- Carries a rubber buffer out to where a travelling carriage must be caught at the end of its stroke.
- Datum: the face of a fixed stop bar, square to the travel. An M6 stud stands 12 mm out of it.
- The carriage must meet the buffer 162 mm from that face.
- The buffer is 60 mm long and 20 mm in diameter, with an M6 stud 12 mm long.
- Load: blows of up to 4 kN along the axis, if the drive is still pushing.
- Dusty air, no corrosion to speak of.
- 80 a year, two on each machine.

162 mm less a 60 mm buffer leaves 102 mm to bridge. A longer buffer of the same diameter would fold sideways instead of squeezing, so the distance is made up in steel.

I saw the post from 20 mm bright S235 bar, the buffer's own diameter, so the rubber is backed over its whole end and the round surface needs no machining. Both ends are tapped M6, 15 mm deep, which takes the 12 mm studs with 3 mm in hand, so the faces close before a stud bottoms. The studs only hold the stack together; the blow passes through the end faces. At the threads 286 mm² is left, and 4 kN presses it with 14 MPa. The post is blacked against rust.

CAD program (OpenSCAD, mm):

```openscad
// Buffer post. Brings a Y buffer up to the end of the travel.

$fn = 96;
eps = 0.01;

THREAD_D = 6;
PITCH = 1;
STOP_BAR = 20;
STOP_BAR_Y = 1050;
BUFFER_D = 20;
Y_BUFFER_L = 60;
BUFFER_STUD = 12;
HEAD_Y = -762;
CARRIAGE_W = 224;
Y_OVERRUN = 4;  // from the end of the carriage's travel to the buffer, which stops it from full speed in 22 more
Y_POST_L = STOP_BAR_Y - STOP_BAR / 2 + HEAD_Y - CARRIAGE_W / 2 - Y_OVERRUN - Y_BUFFER_L;

// A hole down from z = 0.
module drill(d, depth) {
    translate([0, 0, -depth])
        cylinder(d = d, h = depth + eps);
}

// Blind threads; the core hole runs three pitches deeper.
module tap(d, pitch, depth) {
    drill(d - pitch, depth + 3 * pitch);
    drill(d, depth);
}

difference() {
    cylinder(d = BUFFER_D, h = Y_POST_L);

    rotate([180, 0, 0])
        tap(THREAD_D, PITCH, BUFFER_STUD + 3);
    translate([0, 0, Y_POST_L])
        tap(THREAD_D, PITCH, BUFFER_STUD + 3);
}
```
